Two upright plates join a robot's flange plate to the frame of its sack gripper below. Datum: centre of the flange's face, z up, y along the plate, mm.
- Flange plate: 200 long, top at z = 0, M8 threads in its edge at y = −85, 35 and 80, z = −9.5.
- Gripper frame: profile 80 high, from z = −335, M8 at y ±86, z = −315 and −275. The user must be able to set it 80 higher, for a shorter gripper.
- Camera on one plate, valve block on the other: M8 at y = −77 and −17, z = −43 and −70. The camera is outside its plate; the valve block is inside, from z = −30 down to −180.
- Cross bands lie against both upright edges, at y = ±100, each held by M5 screws at z = −1 and 27.
- The two share a 50 kg sack at 1.1 g and about 20 kg of gripper.
- 2,000 a year, the same part for both sides.

Everything here lies in one plane, so a flat plate does it: laser-cut 6061-T6, 200 × 383, with no bends. It reaches from the bottom of the frame at −335 up to 48, which is 21 above the bands' upper screws.

The weight hardly loads it. The edges decide its thickness: the bands are screwed into them, and 9.53 mm leaves 2.3 mm beside an M5 thread. A thinner sheet would need angles or nuts there.

All the M8 holes are plain 9 mm clearance holes. A second set of four, 80 above the first, gives the frame its higher place without another part. The valve block can't stay inside then: the raised frame's top is at −175 and the block reaches down to −180, so they would overlap by 5 mm. Its four holes are plain too, so they take it on either face of the plate. Whoever raises the frame first moves the block to the outside, with the same screws put in from the inside; there it clears the heads of the frame's upper screws by 8.5 mm. Its tubes to the gripper then run round the plate's edge, and are cut longer.

Both plates have the camera's holes, so one drawing serves both sides. The four edge threads are drilled and tapped in a jig, as the laser can't reach them.

CAD program (build123d, mm):

```python
"""Side plate, drawn flat: x is the brief's y, y is the brief's z, and z runs outward from the plate's inner face."""

import math
from dataclasses import dataclass, replace
from build123d import *

PITCH = {3: 0.5, 4: 0.7, 5: 0.8, 6: 1, 8: 1.25, 10: 1.5, 12: 1.75, 16: 2, 20: 2.5, 24: 3}
TAP_DRILL = {3: 2.5, 4: 3.3, 5: 4.2, 6: 5, 8: 6.8, 10: 8.5, 12: 10.2, 16: 14, 20: 17.5, 24: 21}
CLEAR_DRILL = {3: 3.4, 4: 4.5, 5: 5.5, 6: 6.6, 8: 9, 10: 11, 12: 13.5, 16: 17.5, 24: 25}
WAYS = {"+X": ((1, 0, 0), (0, 1, 0)), "-X": ((-1, 0, 0), (0, -1, 0)), "+Y": ((0, 1, 0), (-1, 0, 0)),
        "-Y": ((0, -1, 0), (1, 0, 0)), "+Z": ((0, 0, 1), (1, 0, 0)), "-Z": ((0, 0, -1), (1, 0, 0))}
CUT = Mode.SUBTRACT


def facing(way, x=0, y=0, z=0):
    """A place at x, y, z whose own z looks that way."""
    return Location(Plane((x, y, z), z_dir=WAYS[way][0], x_dir=WAYS[way][1]))


def corners(x, y):
    return [(x, y), (-x, y), (-x, -y), (x, -y)]


@dataclass(frozen=True)
class Drilled:
    """A hole into the face at that place; tap is the size of its thread, fine its pitch if that isn't coarse."""
    at: Location
    d: float
    depth: float
    tap: float = 0
    tap_depth: float = 0
    reamed: bool = False
    through: bool = False
    fine: float = 0
    sink: float = 0

    @property
    def mouth(self):
        """The countersink's diameter."""
        return (self.tap or self.d) + 0.6 if self.tap or self.reamed else self.sink


def tapped(at, size, engaged, fine=0):
    pitch = fine or PITCH[size]
    return Drilled(at, size - fine if fine else TAP_DRILL[size], math.ceil(engaged + 4.5 * pitch), size, engaged + 2 * pitch, fine=fine)


@dataclass(frozen=True)
class Screws:
    """Screws whose heads bear on seat; their thread takes hold grip below it."""
    size: int
    length: int
    grip: float
    seat: Location
    points: list

    def places(self, frame=Location(), down=0):
        return [frame * self.seat * Pos(x, y, -down) for x, y in self.points]

    def on(self, frame):
        return replace(self, seat=frame * self.seat)

    def clear(self, stock=0):
        return [Drilled(at, CLEAR_DRILL[self.size], self.grip + stock + 1, through=True) for at in self.places()]

    def pilots(self, top, stock=0):
        """The same holes from the top face, before they are counterbored."""
        rise = top - self.seat.position.Z
        return [replace(hole, at=hole.at * Pos(0, 0, rise), depth=hole.depth + rise) for hole in self.clear(stock)]

    def tapped(self, through=0):
        return [tapped(at, self.size, through or self.length - self.grip) for at in self.places(down=self.grip)]


SHEET, TOP_T = 9.53, 19.05
TOOL_X, TOOL_Y, TOOL_TOP, FRAME_Z, BAND_H = 145, 100, 48, -335, 70
CELL = 40
SIDE_AT, BAND_AT = facing("+X", TOOL_X), facing("-Y", y=-TOOL_Y)
SIDE_TOP_SCREWS = Screws(8, 25, SHEET, Pos(0, 0, SHEET), [(y, -TOP_T / 2) for y in (-85, 35, 80)])
SIDE_SLOT_SCREWS = Screws(8, 20, SHEET, Pos(0, FRAME_Z + CELL, SHEET), corners(86, CELL / 2))
BAND_SCREWS = Screws(5, 20, SHEET, Pos(0, TOOL_TOP - BAND_H / 2, SHEET), corners(TOOL_X + SHEET / 2, 14))
CAMERA_AT = Pos(-47, -15, SHEET)
CAMERA_SCREWS = Screws(8, 20, SHEET, facing("-Z", z=-SHEET), [(-30, 28), (30, 28), (-30, 55), (30, 55)])


class Slab(BasePartObject):
    """A polygon with rounded corners, extruded between two heights; with draft it narrows from the first."""

    def __init__(self, outline, z0, z1, radius=0, draft=0, mode=Mode.ADD):
        section = Face(Wire.make_polygon([(x, y, z0) for x, y in outline]))
        if radius:
            section = section.fillet_2d(radius, section.vertices())
        super().__init__(Solid.extrude_taper(section, (0, 0, z1 - z0), draft) if draft else Solid.extrude(section, (0, 0, z1 - z0)), mode=mode)


class Block(Slab):
    def __init__(self, width, depth, z0, z1, radius=0, at=(0, 0), draft=0, mode=Mode.ADD):
        super().__init__([(at[0] + x, at[1] + y) for x, y in corners(width / 2, depth / 2)], z0, z1, radius, draft, mode)


def drill(holes):
    """Cuts the holes from the part that is being built, with their points and countersinks."""
    bits = []
    for hole in holes:
        wide, point = (hole.tap or hole.d) / 2, 0 if hole.through else hole.d / 2 / math.tan(math.radians(59))
        outline = [(0, 0), (hole.mouth / 2, 0), (wide, wide - hole.mouth / 2)] if hole.mouth else [(0, 0), (wide, 0)]
        if hole.tap:
            outline += [(wide, -hole.tap_depth), (hole.d / 2, -hole.tap_depth)]
        outline += [(hole.d / 2, -hole.depth), (0, -hole.depth - point)]
        bits.append(hole.at * Solid.revolve(Face(Wire.make_polygon([(r, 0, z) for r, z in outline])), 360, Axis.Z))
    add(bits, mode=CUT)


BOTH_SIDES = [Location(), Rot(Z=180)]
SIDE_PLATE_HOLES = [hole for side in BOTH_SIDES for hole in BAND_SCREWS.on(SIDE_AT.inverse() * side * BAND_AT).tapped() if hole.at.position.Z > 0]

with BuildPart() as part:
    Block(2 * TOOL_Y, TOOL_TOP - FRAME_Z, 0, SHEET, 2, at=(0, (TOOL_TOP + FRAME_Z) / 2))
    drill(SIDE_TOP_SCREWS.clear() + SIDE_SLOT_SCREWS.clear() + CAMERA_SCREWS.on(CAMERA_AT).clear() + SIDE_PLATE_HOLES)
    drill(SIDE_SLOT_SCREWS.on(Pos(0, 2 * CELL)).clear())  # a second, higher place for the frame; the valve block then goes outside, on the same holes

result = part.part
```
